The tower stands on the dock plate of a robotic mower and carries the charging horn, a circuit board and a sun canopy. Datum: floor, centre line, x=0 at the docked mower's axle, positive toward the mower's tail, away from the tower; mm.
- Stands on the plate at z=8. Four 4.2 mm screws from below, at x=−486 and −452, y=±72, project 11 mm. A 12 mm wire drain rises at (−455,0).
- Horn: 100 x 27 oval through the front at x=−436, z=154, with 3.5 mm screws at y=±62. The mower can push it with 98 N.
- Canopy bracket: 4.2 mm screws at x=−383 and −346, y=±26, seats at z=240.5, with the cover's 2.5 mm roof clamped between seats and bracket; 15 N and 5 Nm, tipping toward the mower.
- Board: underside z=219, 3.5 mm screws at x=−427 and −397, y=±56.
- 16 mm power socket in the back, z=34.
- A cover, 208 wide inside, snaps on at 16 x 9 side outlets, x=−469, z=71.
- Outdoors; 40,000 a year.

The load is modest but lasting, and the tower stands in the wet, so it is injection moulded in PP-GF30 with 2.5 mm walls. The top and most of the back stay open under the cover, which lets one core form the inside and leaves room to wire the board. Slides form the horn's opening, the socket hole and the two side sleeves. The sleeves snap into the cover's outlets and let a wire in from the side. They end at y=±105.2 and catch the cover by 1.2 mm a side. Ending at y=±104.4 they would catch it by only 0.4 mm, which the moulding tolerances of two parts this wide can use up. The upper edge of each sleeve slopes back to y=±103.4, 30° off the vertical, so that the cover rides over it on its way down; the lower edge stays square and holds the cover.

The front leans forward above z=172, so that the bracket's bosses stand over a wall and not on a long arm. A rib at x=−338 bears the bracket's front edge. Tipping about it, 5 Nm pulls the two rear screws, 45 mm behind, with about 56 N each. Ribs tie the rear pair of bosses to the front wall.

Screw bosses are twice the screw's diameter at their tips. Those in the floor have short ribs outward.

The model, in build123d:

```python
"""Tower."""

import math
from build123d import *

GROUND = 10  # top of the dock plate's studs
DRAFT = math.tan(math.radians(1))
FINE_DRAFT = math.tan(math.radians(0.6))  # ribs, bosses and hidden walls
SIDES = (-1, 1)
WALL = 2.5
PILOT = {2.9: 2.3, 3.5: 2.8, 4.2: 3.3}  # holes for thread-forming screws
NOSE_Z = 144
PLATE_TOP = 8
DRAIN_X = -455
DRAIN_D = 12
BAR_Y = 72
TOWER_SCREWS = [(x, s * BAR_Y) for x in (-486, -452) for s in SIDES]
TOWER_BACK = -506
TOWER_TOP = 243
TOWER_FACE = -433
HORN_TIP = -330
HORN_SCREW = 62
HORN_FLANGE = -435.9
BRACKET_SCREWS = [(x, s * 26) for x in (-383, -346) for s in SIDES]
BRACKET_HALF = 45
DOCK_AT = (-412, 0, 219)
DOCK_HOLES = [(u, s * 56) for u in (-15, 15) for s in SIDES]
INLET_Z = 34


def outline(corners, inset=0.0, z=0.0):
    """A closed wire through corners (x, y) or (x, y, radius), moved inward by inset."""
    points, runs = [Vector(c[0], c[1], z) for c in corners], []
    turn = math.copysign(1, sum(a.cross(b).Z for a, b in zip(points, points[1:] + points[:1])))
    for before, p, after, corner in zip(points[-1:] + points, points, points[1:] + points[:1], corners):
        u, v = (p - before).normalized(), (after - p).normalized()
        p = p + Vector(-u.Y - v.Y, u.X + v.X) * (turn * inset / (1 + u.dot(v)))
        if len(corner) == 2:
            runs.append([p])
            continue
        radius, half = max(corner[2] - inset * math.copysign(1, u.cross(v).Z * turn), 0.3), math.acos(u.dot(v)) / 2
        runs.append([p - u * radius * math.tan(half), p + (v - u).normalized() * radius * (1 / math.cos(half) - 1), p + v * radius * math.tan(half)])
    edges = []
    for run, following in zip(runs, runs[1:] + runs[:1]):
        edges += [Edge.make_three_point_arc(*run)] if len(run) > 1 else []
        edges.append(Edge.make_line(run[-1], following[0]))
    return Wire(edges)


def both_sides(half):
    """The corners of a whole outline, from those on its +y side."""
    return [*half, *[(c[0], -c[1], *c[2:]) for c in half[::-1] if c[1]]]


def rect(x0, x1, y0, y1, *radius):
    return [(x0, y0, *radius), (x1, y0, *radius), (x1, y1, *radius), (x0, y1, *radius)]


def between(*wires):
    """A solid that runs straight from each outline to the next."""
    faces = [Face(wires[0]), Face(wires[-1])]
    for first, second in zip(wires, wires[1:]):
        for a, b in zip(first.edges(), second.edges()):
            straight = a.geom_type == GeomType.LINE and abs((a % 0).cross(b % 0).length) < 1e-7
            faces.append(Face(Wire.make_polygon([a @ 0, a @ 1, b @ 1, b @ 0])) if straight else Shell.make_loft([Wire([a]), Wire([b])], ruled=True).face())
    return Solid(Shell(faces)).fix()


def block(corners, z0, z1, inset=0.0, draft=DRAFT):
    """The outline at z0, narrowing toward z1 by its draft."""
    if not draft:
        return Solid.extrude(Face(outline(corners, inset, z0)), (0, 0, z1 - z0))
    return between(outline(corners, inset, z0), outline(corners, inset + abs(z1 - z0) * draft, z1))


def across(corners, y0, y1, inset=0.0):
    """A side profile (x, z) drawn across from y0 to y1."""
    return Solid.extrude(Plane.XZ.offset(-y0) * Face(outline(corners, inset)), (0, y1 - y0, 0))


def cone(x, y, tip, root, d, draft=FINE_DRAFT):
    """An upright boss or cored hole, d across at its tip and wider at its root."""
    return Solid.make_cone(d / 2, d / 2 + abs(root - tip) * draft, abs(root - tip), Plane((x, y, tip), z_dir=(0, 0, root - tip)))


def bar(a, b, d):
    """A round bar or bore from a to b."""
    return Solid.make_cylinder(d / 2, (Vector(b) - Vector(a)).length, Plane(a, z_dir=Vector(b) - Vector(a)))


def bore(x, y, z0, z1, d):
    return bar((x, y, z0), (x, y, z1), d)


def pilot(x, y, mouth, bottom, size):
    """The cored hole for a thread-forming screw of that size."""
    return cone(x, y, bottom, mouth, PILOT[size] + 0.1 - 2 * abs(mouth - bottom) * FINE_DRAFT)


def rib(a, b, tip, root, t=1.4):
    """An upright rib from a to b in plan, t thick at its tip."""
    a, b = Vector(a), Vector(b)
    n = Vector(0, 0, 1).cross(b - a).normalized() * t / 2
    return block([(p.X, p.Y) for p in (a - n, b - n, b + n, a + n)], tip, root, draft=-FINE_DRAFT)


def cut(*tools):
    add(list(tools), mode=Mode.SUBTRACT)


TOWER_ROWS = [(PLATE_TOP, -438, 95.5), (172, -432, 97.5), (184, -421, 97.7), (195, -401, 97.9), (217, -337, 98.2), (226, -336.7, 98.3)]  # height, front and half width
TOWER_EDGE = [(-530, 51), (-488, 60), (-470, 172), (-450, 200), (-414, 218), (-344, 225), (-320, 225), (-320, 260), (-530, 260)]  # the cover hides what lies above


def tower_body(inset):
    """The tower as a solid, inset under its face."""
    levels, wires = (inset, 0.4 * inset, 0.6 * inset, 0.95 * inset, 0.9 * inset, 2 * inset), []
    for (z, front, half), up, back in zip(TOWER_ROWS, levels, (1, 1, 0.75, 0.45, 1, 1)):
        wires.append(outline(both_sides([(TOWER_BACK - (z - PLATE_TOP) * DRAFT, half, 17), (front + inset * (1 - back), half, 12)]), inset, z + up))
    return between(*wires)


def horn_section(x, inset=0.0):
    grow = (HORN_TIP - x) / (HORN_TIP - TOWER_FACE)
    return Wire([Edge.make_ellipse(43 + 7 * grow - inset, 10.5 + 3 * grow - inset, Plane((x, 0, NOSE_Z + GROUND), x_dir=(0, 1, 0), z_dir=(1, 0, 0)))])


def horn_hole(x0, x1):
    """The opening in the tower's face through which the horn passes."""
    return Solid.make_loft([Pos(x - HORN_FLANGE, 0) * horn_section(HORN_FLANGE, -0.3 - (x - HORN_FLANGE) * DRAFT) for x in (x0, x1)], ruled=True)


def tower_bosses():
    """x, y, top and screw size of the bosses in the tower's head."""
    return [*[(x, y, TOWER_TOP - WALL, 4.2) for x, y in BRACKET_SCREWS], *[(DOCK_AT[0] + u, v, DOCK_AT[2], 3.5) for u, v in DOCK_HOLES]]


def outlet_sleeve(s, inset=0.0):
    """The oval sleeve on the tower that snaps into the cover's outlet, and takes a wire from the side."""
    (x, z), (w, h) = COVER_SLOT, OUTLET
    return Plane((x, 0, z), x_dir=(1, 0, 0), z_dir=(0, s, 0)) * block(rect(-w / 2, w / 2, -h / 2, h / 2, h / 2 - 0.1), *((106, 92) if inset else (95, SLEEVE_TIP)), inset + 0.2)


def sleeve_slope(s):
    """What the upper edge of a sleeve loses, so that the cover rides over it on its way down."""
    (x, z), (w, h) = COVER_SLOT, OUTLET
    top = z + h / 2
    return Solid.extrude(Plane.YZ.offset(x - w / 2) * Face(outline([(s * (SLEEVE_TIP - 2), top), (s * (SLEEVE_TIP + 2), top), (s * (SLEEVE_TIP + 2), top - 7)])), (w, 0, 0))


COVER_SLOT, OUTLET, SLEEVE_TIP = (-469, 71), (16, 9), 105.2  # the tip catches the cover, whose inside lies at 104

z = NOSE_Z + GROUND
with BuildPart() as room:
    add(tower_body(WALL))
    cut(*[cone(x, y, PLATE_TOP + 13, 0, 8.4) for x, y in TOWER_SCREWS], *[rib((x, y), (x, y * 1.4), PLATE_TOP + 12, 0, 1.8) for x, y in TOWER_SCREWS])
with BuildPart() as bosses:
    add([cone(x, y, top, 175, 2 * size) for x, y, top, size in tower_bosses()])
    add([rib((TOWER_FACE + 3, y), (x, y), DOCK_AT[2] - 3, 171, 1.6) for x, y in BRACKET_SCREWS[2:]])
    cut(*[pilot(x, y, top, top - 8 * size, size) for x, y, top, size in tower_bosses()])
    cut(bore(0, 0, 170, 226, 1000) - tower_body(WALL / 2))
with BuildPart() as tower:
    add(tower_body(0))
    cut(room.part, across(TOWER_EDGE, -110, 110))
    add([bosses.part, *[outlet_sleeve(s) for s in SIDES]])
    add(rib((-338, -BRACKET_HALF), (-338, BRACKET_HALF), TOWER_TOP - WALL, 222, 2))  # it bears the front of the hinge bracket
    cut(bore(DRAIN_X, 0, PLATE_TOP, PLATE_TOP + WALL, DRAIN_D), *[outlet_sleeve(s, 1.4) for s in SIDES], *[sleeve_slope(s) for s in SIDES])
    add([bar((TOWER_FACE - 0.5, s * HORN_SCREW, z), (TOWER_FACE + 1.5, s * HORN_SCREW, z), 9) for s in SIDES])
    cut(*[pilot(x, y, PLATE_TOP, PLATE_TOP + 14, 4.2) for x, y in TOWER_SCREWS], horn_hole(-440, -428), *[bar((-440, s * HORN_SCREW, z), (-428, s * HORN_SCREW, z), 3.9) for s in SIDES],
        bar((-515, 0, INLET_Z), (-500, 0, INLET_Z), 16), *[cone(DOCK_AT[0] + u, v, 189, 172, 3.6) for u, v in DOCK_HOLES if u < 0])

result = tower.part
```
